One flat seal serves two screwed joints of a refrigerant tap.

- Both housings: 1/2-16 ACME female thread with 11.15 mm crests, then an undercut 13.2 mm in diameter and 2.5 mm wide with a flat floor. The seal is pushed in past the thread and must not fall out.
- Holes in the floors: 3.5 mm in one, 4.8 mm in the other.
- Pressed by a flat metal nose: in one joint a ring from 5.2 to 10.55 mm, in the other the boss of a can.
- In the can joint a 2 mm needle slides through the middle and must not touch the seal.
- R134a at 15 bar, -20 to 55 °C, tightened by hand.
- 100,000 a year, two per tap.

The two housings have the same undercut, so one flat ring can fit both. I stamp it from 2 mm chloroprene sheet, which is soft enough to seal at hand torque.

The outside is 12.7 mm. That is 1.55 mm more than the thread crests, so the ring has to be folded to go in and then stays put. It is also 0.5 mm less than the undercut, which gives the rubber room to spread.

The 4.5 mm hole leaves 1.25 mm all round the needle. It is also smaller than the nose's 5.2 mm inner edge, so the whole nose face bears on rubber.

At 2 mm thick, the intended squeeze of 0.4 mm is 20%. The undercut is 0.5 mm wider than the ring, so the nose meets the rubber clear of the thread. No metal stop limits the squeeze in the adapter, so a spanner can crush the ring. Tightness at both temperature limits is to be tested.

CAD program (CadQuery, mm):

```python
"""Gasket."""

import cadquery as cq

GASKET_D = 12.7
GASKET_HOLE = 4.5
GASKET_T = 2

result = (
    cq.Workplane("XY")
    .circle(GASKET_D / 2)
    .circle(GASKET_HOLE / 2)
    .extrude(GASKET_T)
)
```
